A cooking cabinet stands on a welded frame. On each side, one rail near the floor and one under the worktop tie the rear post to the front post. We need 200 a year.

Distances run forward from the rear post's front face:
- The front post begins at 391.5 mm. It is 50 mm deep and 15 mm thick, flush with the rail on both faces.
- Outside lies a thin side panel that may show no fastener. At 83.5 mm it carries an M5 stud on a bonded plate, 23 mm across and 1.2 mm thick. A spacer sleeve on the stud, 14 mm across and 11.8 mm long, stands between the plate and the rail's inner wall, so that the nut doesn't pull on the panel. The stud is clamped from inside the cabinet with a 15 mm washer. Allow 2 mm of misplacement each way.
- On the inside, the upper rails hold a tray with M4 screws at 238.5 and 363.5 mm. The tray weighs 150 N loaded, shared by four screws.
- Kitchen damp; spills are possible.

The rail has to fill the space between two posts, take a hidden stud from outside and give screws a hold inside. A 50 × 15 mm tube with 2 mm walls matches the front post's section, so both faces run through flush. It is sawn square to 391.5 mm, drilled in a jig, welded in and powder coated against damp.

The outer wall has a 27 mm hole, which lets the 23 mm stud plate sink in with 2 mm of play all round. The inner wall has only a 9 mm hole: the same play for the M5 thread, and still covered by the 15 mm washer.

A 2 mm wall is thin for an M4 thread, so the tray's screws get countersunk 6 mm seats for rivet nuts. Each carries about 40 N. All holes lie at mid-height, so the rail can be turned over for the other side, and one piece serves all four places.

The model, in CadQuery:

```python
"""Lower side rail, drawn for the right side: +x is the outside, and z = 0 is mid-height.

y counts from the cabinet's back and is negative toward the front; the rear post's front face lies at y = -26.5.
"""

import cadquery as cq

SKIN = 1.5
TUBE, FLAT_WIDE, FLAT_THICK, TUBE_WALL, TUBE_CORNER = 25, 50, 15, 2, 3
REAR_FACE = -SKIN - TUBE
BASE_FRONT = -468
RAIL_STUD_Y = -110
STUD_BASE = 23
RIVET_HOLE = 6
RIVET_HEAD = 6.9
STUD_PLAY = 4
STATION_SCREW_Y = (-390, -265)


def front(y):
    return cq.Workplane("XZ", origin=(0, y, 0))  # drawn in x and z, built forward


def tube(plane, wide, high, length, wall=TUBE_WALL):
    outer = plane.rect(wide, high).extrude(length).edges("|Y").fillet(TUBE_CORNER)
    inner = (
        plane.rect(wide - 2 * wall, high - 2 * wall)
        .extrude(length)
        .edges("|Y")
        .fillet(TUBE_CORNER - wall)
    )
    return outer.cut(inner)


outer_wall = cq.Workplane("YZ", origin=(FLAT_THICK / 2, 0, 0))
inner_wall = cq.Workplane("ZY", origin=(-FLAT_THICK / 2, 0, 0))

rail = tube(front(REAR_FACE), FLAT_THICK, FLAT_WIDE, REAR_FACE - BASE_FRONT - FLAT_WIDE)

# Room for a stud's plate in the outer wall, and for its thread in the inner one, with play for the welded frame.
rail = (
    rail.copyWorkplane(outer_wall)
    .pushPoints([(RAIL_STUD_Y, 0)])
    .hole(STUD_BASE + STUD_PLAY, TUBE_WALL)
)
rail = (
    rail.copyWorkplane(inner_wall)
    .pushPoints([(0, RAIL_STUD_Y)])
    .hole(5 + STUD_PLAY, TUBE_WALL)
)

# Countersunk seats of M4 rivet nuts.
rail = (
    rail.copyWorkplane(inner_wall)
    .pushPoints([(0, y) for y in STATION_SCREW_Y])
    .cskHole(RIVET_HOLE, RIVET_HEAD, 90, TUBE_WALL)
)

result = rail
```
